Heights are from the lifting worm's axis, up positive.

- Hangs one end of a machine's cross rail from the top beam and raises it. Two per machine, 80 a year.
- Nut: Tr 32 × 6. Its thread covers -1,135 to -551 over the whole travel.
- Thrust bearing, bore 30: -32 to -16.
- Worm wheel, bore 25, 8 mm keyway: -16 to 12. It is lowered into mesh with the worm already there; its 20 mm key can only follow from above.
- Side guides: a 30 bore in the beam, -55 to -32, and a 20 bore in the cap, from 41 to its closed end at 79.
- The beam is lowered over the standing screw.
- Pull 10 kN, peak 20 kN, at 51 rpm. The rail must stay up without power.
- Room: 36 across above the nut; below it a 46 mm tube, ending at -1,363 with the rail up.

Every seat gets thinner toward the top: 32 for the thread, then 30, 25 and 20. The beam, bearing, wheel and locknut can therefore all go on from above. The load hangs from that locknut through the wheel's hub onto the bearing, so the long thread is only pulled and cannot buckle.

A lead of 6 on a mean diameter of 29 gives an angle of 3.8°, which holds by friction above about 0.06. The thread runs from -1,229 to -545, past both ends of the nut's travel and still inside the tube.

The keyseat is 42 long for a 20 mm key. The key first lies above the hub, then is driven 22 down into it; the locknut shuts it in.

The weakest loaded section is the M25 × 1.5 thread, cut by the keyseat: 20 kN / 400 mm² = 50 N/mm². C45 carries that unhardened. The screw is turned and threaded on a long lathe, and the keyseat milled.

The part in build123d (millimetres):

```python
"""Lift screw."""

import math
from build123d import *

UP = (0, 0, 1)
REAR = (1, 0, 0)
LEFT = (0, 1, 0)
ORIGIN, CUT = (0, 0, 0), Mode.SUBTRACT
PLAY = 0.05
TIGHT = 0.02
COLUMN_TOP_Z = 1810
LIFT_D = 32
LIFT_FOOT_Z = 690
WORM_BOX_H = 172
LIFT_KEY_Z, LIFT_KEY_RUN = 2, 22  # the wheels go in after the worm shaft; their keys are driven down into them, and shut in by the locknuts
WORM_Z = 109
SHAFT_D = 25
BED = Location()


def outline(points, plane=Plane.XY):
    """A face through corners (u, v) or (u, v, radius)."""
    corners = []
    for k, point in enumerate(points):
        here, radius = Vector(point[:2]), point[2] if len(point) > 2 else 0
        a, b = ((Vector(points[j % len(points)][:2]) - here).normalized() for j in (k - 1, k + 1))
        half = math.radians(a.get_angle(b)) / 2
        corners.append([here + a * radius / math.tan(half), here + (a + b).normalized() * radius * (1 / math.sin(half) - 1), here + b * radius / math.tan(half)] if radius else [here])
    edges = []
    for k, corner in enumerate(corners):
        if (corner[0] - corners[k - 1][-1]).length > 1e-6:
            edges.append(Edge.make_line(corners[k - 1][-1], corner[0]))
        if len(corner) > 1:
            edges.append(Edge.make_three_point_arc(*corner))
    return plane * Face(Wire(edges))


def oblong(us, vs, radius=0):
    return [(us[0], vs[0], radius), (us[1], vs[0], radius), (us[1], vs[1], radius), (us[0], vs[1], radius)]


def both(half):
    return -half, half


def across(axis, at):
    """The plane across an axis; u and v are y and z, x and z, or x and y."""
    return {"x": Plane.YZ.offset(at), "y": Plane.XZ.offset(-at), "z": Plane.XY.offset(at)}[axis]


def prism(axis, points, start, end, edge=0, mode=Mode.ADD, place=BED, draft=0):
    """An outline extruded along an axis; edge rounds the rim of its end."""
    way = Vector({"x": REAR, "y": LEFT, "z": UP}[axis]) * (end - start)
    face = outline(points, across(axis, start))
    with BuildPart() as feature:
        extrude(face if face.normal_at().dot(way) > 0 else -face, amount=way.length, dir=way.normalized(), taper=draft)
        if edge:
            fillet(feature.faces().sort_by(Axis(ORIGIN, way))[-1].edges(), edge)
    add(place * feature.part, mode=mode)


def turned(points, place=BED, mode=Mode.ADD):
    """A half section (r, z) revolved about the z of place."""
    with BuildPart() as feature:
        revolve(outline(points, Plane.XZ), Axis.Z)
    add(place * feature.part, mode=mode)


def stepped(start, steps, place=BED, lead=0.8, mode=Mode.ADD, blind=0):
    """A shaft along z through steps (diameter, end), chamfered at both ends; as a cut, a stepped bore with lead-ins, blind at its start (-1) or end (1)."""
    points, z = [], start
    for diameter, end in steps:
        points += [(diameter / 2, z), (diameter / 2, end)]
        z = end
    (r0, _), (r1, _), side = points[0], points[-1], lead if mode == CUT else -lead
    first = points[:1] if blind < 0 else [(r0 + side, start), (r0, start + lead)]
    last = points[-1:] if blind > 0 else [(r1, z - lead), (r1 + side, z)]
    turned([(0, start), *first, *points[1:-1], *last, (0, z)], place, mode)


def key_size(diameter):
    """DIN 6885: width, height, depth in the shaft and in the hub."""
    return (4, 4, 2.5, 1.8) if diameter <= 12 else (6, 6, 3.5, 2.8) if diameter <= 22 else (8, 7, 4, 3.3)


def keyseat(diameter, middle, length, play=-TIGHT, turn=0, like=None):
    """In a shaft along z, on its +x side; like: a thinner shaft whose key it takes."""
    width, _, depth, _ = key_size(like or diameter)
    prism("x", oblong(both((width + play) / 2), (middle - length / 2, middle + length / 2), (width + play) / 2), diameter / 2 - depth, diameter / 2 + 1, mode=CUT, place=Rot(0, 0, turn))


THRUST_Z, WORM_WHEEL_Z = -32, (-16, 12)  # from the worm's axis
LIFT_THREAD = (LIFT_FOOT_Z - COLUMN_TOP_Z - WORM_Z, -545)

with BuildPart() as screw:
    stepped(LIFT_THREAD[0], [(LIFT_D, LIFT_THREAD[1]), (30 - PLAY, THRUST_Z + 2), (30, WORM_WHEEL_Z[0]), (SHAFT_D, WORM_WHEEL_Z[1] + 10), (20 - PLAY, WORM_BOX_H - WORM_Z + 12)])
    keyseat(SHAFT_D, LIFT_KEY_Z + LIFT_KEY_RUN / 2, 20 + LIFT_KEY_RUN)

result = screw.part
```
